- A camera looks out through a clear dome from the middle of a ring of LEDs. This part keeps their light, and its reflections in the dome, out of the lens.
- Datum: the camera's front face, 29 mm ahead of the dome's centre.
- The dome's inside radius is 38 mm and its wall 3 mm. The camera turns behind it, with less than 1 mm of play.
- Lens barrel: 14 mm across, 3.5 mm high.
- The LED board's front is at 1.6 mm. LEDs stand at 15.5 mm radius. Two screw heads, 3.8 mm across, stand at 15.2 mm radius.
- The view must not be narrowed more than needed.
- Dry air. 60 a year.

Light reaches the lens by the gap under the dome and by reflection from the dome's two faces. So the shroud fills the height between board and dome, and its rim is a piece of sphere of 37 mm radius about the dome's centre. It keeps a 1 mm gap wherever the camera turns, which is more than the play.

The rim is 5.5 mm wide, from 7.5 to 13 mm radius, so it is wider than the dome's wall is thick and covers the short paths through the wall. The outer limit comes from the screw heads, whose inner edge lies at 13.3 mm.

The bore fits the lens barrel with 0.1 mm of play, which centres the part. Beyond the barrel it opens from 14.1 to 15 mm, to spare the view. It is turned from black ABS bar, the curved rim first, left matt and bonded to the board.

The model, in CadQuery:

```python
"""Lens shroud."""

import math
import cadquery as cq

BOARD_T = 1.6
DOME_R = 41
DOME_WALL = 3
BALL_FACE = 29
LENS_D = 14
LENS_H, SHROUD_R, SHROUD_MOUTH_R, SHROUD_GAP = 3.5, 13, 7.5, 1  # the shroud's rim follows the dome, and is wider than the dome is thick


def make_lens_shroud():
    r, rim_r = LENS_D / 2 + 0.05, DOME_R - DOME_WALL - SHROUD_GAP
    mouth, middle, edge = (
        (radius, math.sqrt(rim_r**2 - radius**2) - BALL_FACE)
        for radius in (SHROUD_MOUTH_R, (SHROUD_MOUTH_R + SHROUD_R) / 2, SHROUD_R)
    )
    return (  # it keeps the LEDs, and what the dome mirrors of them, out of the lens
        cq.Workplane("XZ")
        .polyline([mouth, (r, LENS_H), (r, BOARD_T + 0.3), (r + 0.3, BOARD_T), (SHROUD_R, BOARD_T), edge])
        .threePointArc(middle, mouth)
        .close()
        .revolve(360, (0, 0), (0, 1))
    )


result = make_lens_shroud()
```
